This part closes one long side of a sealed rover hull, carries two wheel bearings and supports the deck. Coordinates run lengthwise from mid-wheelbase (y) and up from the ground (z).

- The floor sheet it closes has outside corners at y ±300, z 135 and y ±459, z 250. Its ends rise to z 382; a cover slopes above, from z 391 to y ±404, z 422.
- Axles are at y ±275, z 200. Each bearing has two M10 bolts 99 mm apart, level with the axle, and a 48 mm seal carrier passes through.
- The deck needs support at z 420.4 and sealed M6 threads 33 mm in from the outer face, at y -264, 75, 205 and 335.
- The same part must serve both sides, turned end for end.
- Loads: 2.6 kN in the wall's plane at a bearing; 650 N down on the deck's edge.
- Outdoors, wet. 60 a year.

The wall must be watertight, weldable to the floor and stiff along its top. I laser cut it from 2 mm S235 and make one fold. The outline follows the floor sheet, so one continuous weld closes the seam, and it stops just under the cover.

The top turns inward as a 48 mm flange, which carries the deck's threads without a separate rail. It runs from y -400 to 400 and stops just before the slope. With 650 N spread along it at 33 mm, bending is 650 × 33 / 533 = 40 MPa.

Turning the part end for end reverses the deck's screw positions. I therefore cut eight 9 mm holes, at plus and minus each position, for closed rivet nuts. One part then fits both sides.

Each axle gets a 52 mm bore, 2 mm clear all round the seal carrier, and two 11 mm bolt holes. The bearing's force lies in the sheet's plane, where 2 mm is strong.

The model, in FreeCAD:

```python
"""Side wall. Its outer face is x = 0."""

import math

import FreeCAD as App
import Part
from FreeCAD import Vector

X = Vector(1, 0, 0)
Z = Vector(0, 0, 1)
BOTH = (-1, 1)
CLEAR = {3: 3.4, 4: 4.5, 5: 5.5, 6: 6.6, 8: 9, 10: 11}
RIVET_NUT_HOLE = 9
WHEELBASE = 550
TYRE_R = 200
SHEET, BEND_R = 2, 2
HULL_X, HULL_Y = 200, 459  # half width, half length
FLOOR_Z, CHIN_Y, CHIN_Z = 135, 300, 250
DECK_Z, CREASE_Y, NOSE_ANGLE = 424, 405, 30
GASKET_GAP = 1.6
FLANGE_W = 48
FLANGE_Y = 400
RIM_Z = DECK_Z - SHEET - GASKET_GAP
SLOPE = math.radians(NOSE_ANGLE)
RIM_CREASE_Y = CREASE_Y - (DECK_Z - RIM_Z) * math.tan(SLOPE / 2)
BROW_Z = RIM_Z - (HULL_Y - RIM_CREASE_Y) * math.tan(SLOPE)
WALL_BORE = 52
BEARING_BOLTS = 99
DECK_RAIL_X = 167
DECK_SCREWS = (-264, 75, 205, 335)
DECK_NUTS = sorted(e * y for y in DECK_SCREWS for e in BOTH)  # both side walls are alike; the nuts that take no screw still carry the deck on their heads


def bore(points, way, d, depth):
    return [Part.makeCylinder(d / 2, depth, Vector(*p), way) for p in points]


def prism(points, way):
    return Part.Face(Part.makePolygon(points + points[:1])).extrude(way)


def round_edge(shape, middle, radius):
    """Round the edge whose middle is at the given point."""
    edges = [e for e in shape.Edges if e.CenterOfMass.distanceToPoint(middle) < 0.01]
    return shape.makeFillet(radius, edges)


top = RIM_Z - BEND_R - SHEET
corner = BEND_R + SHEET
half = [(CHIN_Y, FLOOR_Z), (HULL_Y, CHIN_Z), (HULL_Y, BROW_Z), (RIM_CREASE_Y + corner / math.tan(SLOPE), top)]
plate = prism([Vector(0, y, z) for y, z in half + [(-y, z) for y, z in half[::-1]]], X * -SHEET)
corners = [e for e in plate.Edges if abs(e.CenterOfMass.x + SHEET / 2) < 0.01 and e.CenterOfMass.z < top - 1]
plate = plate.makeFillet(corner, corners)

section = [
    (0, top - 5),
    (0, RIM_Z),
    (-FLANGE_W, RIM_Z),
    (-FLANGE_W, RIM_Z - SHEET),
    (-SHEET, RIM_Z - SHEET),
    (-SHEET, top - 5),
]
flange = prism([Vector(x, -FLANGE_Y, z) for x, z in section], Vector(0, 2 * FLANGE_Y, 0))
flange = round_edge(flange, Vector(0, 0, RIM_Z), BEND_R + SHEET)
flange = round_edge(flange, Vector(-SHEET, 0, RIM_Z - SHEET), BEND_R)

wall = plate.fuse(flange).removeSplitter()

holes = bore([(DECK_RAIL_X - HULL_X, y, RIM_Z) for y in DECK_NUTS], -Z, RIVET_NUT_HOLE, SHEET)
for axle in (-WHEELBASE / 2, WHEELBASE / 2):
    holes += bore([(0, axle, TYRE_R)], -X, WALL_BORE, SHEET)
    holes += bore([(0, axle + e * BEARING_BOLTS / 2, TYRE_R) for e in BOTH], -X, CLEAR[10], SHEET)

result = wall.cut(holes)
Part.show(result)
```
